A prosthetic gripper tilts by hand, 45° each way, and this part carries it on the wrist. Datum: the tilt axis.

The wrist plug has a flat face 37.5 mm behind the axis, with two M4 threads 23 mm apart on a line parallel to the axis. A lead leaves the plug's centre through a nylon bush that needs an 8 mm hole. The gripper offers two bronze friction washers, 15 mm across, whose outer faces are 38.4 mm apart. Shoulder screws of 5 mm hold the part there, and springs press it on each washer with 620 N. The jaws' 5 mm pivot pins cross the part's plane 4 mm behind the axis and 20 mm to either side, and swing with the gripper.

At the end of the tilt, 2 kg and a 50 N push at 120 mm bring 8.4 N m. Sweat is likely. Quantity: 24 a year.

Two flat arms have to reach from one face to two washers, so a U bent from a single strip does it: 2 mm stainless 420, laser-cut, bent at 3 mm inner radius, and hardened.

The width sets the tilt. At 45° a jaw pin's near side lies 8.8 mm from the arm's centre line, so a strip 17.6 mm wide meets it exactly there and no separate stop is needed. The pin bears 17 mm from the axis: 8.4 N m make 490 N, shared by two arms. Each bends with about 40 MPa at the pin and 50 MPa at its foot. The base has it harder: its two screws lie on a line parallel to the axis, so it takes each arm's moment, by then 5 N m, as twist. In a section of 17.6 x 2 mm that is about 230 MPa of shear, equivalent to 400 MPa of tension, and soft 420 yields at about 350. The pin also presses on a 2 mm edge. For both reasons the steel is hardened, to a yield point above 1,000 MPa.

The 5.1 mm pivot holes are drilled after bending, so that they line up across the U. The arms run 7.5 mm past them, as far as the washer's rim, and taper at the end. The base has two 4.5 mm screw holes and the 8 mm hole for the bush.

The model, in CadQuery:

```python
"""Tilt yoke. The base lies with its plug face on z = 0; the tilt axis runs along x at y = 0, z = 37.5, and the yoke's middle is at x = 16.2."""

import cadquery as cq

WRIST_TO_HUB = 43
BOTH = (1, -1)

LEAD_BUSH = 8
PLUG_FACE = 5.5
YOKE_SCREW = 11.5
YOKE_IN, YOKE_T, YOKE_NOSE, YOKE_BEND, YOKE_X = 19.2, 2, 7.5, 3, PLUG_FACE - WRIST_TO_HUB
YOKE_W = 17.6  # its edges meet the jaws' pivot pins at the ends of the tilt
YOKE_MIDDLE = YOKE_IN - YOKE_BEND
YOKE_TOP = YOKE_NOSE - YOKE_X
YOKE_CORNERS = [
    [(s * 10, YOKE_TOP + 1), (s * 10, YOKE_TOP - 25), (s * YOKE_NOSE, YOKE_TOP - 4.4), (s * 2.1, YOKE_TOP + 1)]
    for s in BOTH
]

# the bent strip: base and two legs
inside = (
    cq.Workplane("XY", origin=(YOKE_MIDDLE, 0, YOKE_T))
    .box(2 * YOKE_IN, YOKE_W + 2, YOKE_TOP, centered=(True, True, False))
    .faces("<Z")
    .edges("|Y")
    .fillet(YOKE_BEND)
)
piece = (
    cq.Workplane("XY", origin=(YOKE_MIDDLE, 0, 0))
    .box(2 * (YOKE_IN + YOKE_T), YOKE_W, YOKE_TOP, centered=(True, True, False))
    .faces("<Z")
    .edges("|Y")
    .fillet(YOKE_BEND + YOKE_T)
    .cut(inside)
)

# the legs' tapered noses
for corner in YOKE_CORNERS:
    piece = piece.cut(cq.Workplane("YZ").polyline(corner).close().extrude(50, both=True))

# lead bush, screws and pivots
piece = (
    piece.faces("<Z")
    .workplane(origin=(YOKE_MIDDLE, 0, 0))
    .hole(LEAD_BUSH)
    .faces("<Z")
    .workplane(origin=(YOKE_MIDDLE, 0, 0))
    .pushPoints([(s * YOKE_SCREW, 0) for s in BOTH])
    .hole(4.5)
    .faces("<X")
    .workplane(origin=(0, 0, -YOKE_X))
    .hole(5.1)
)

result = piece
```
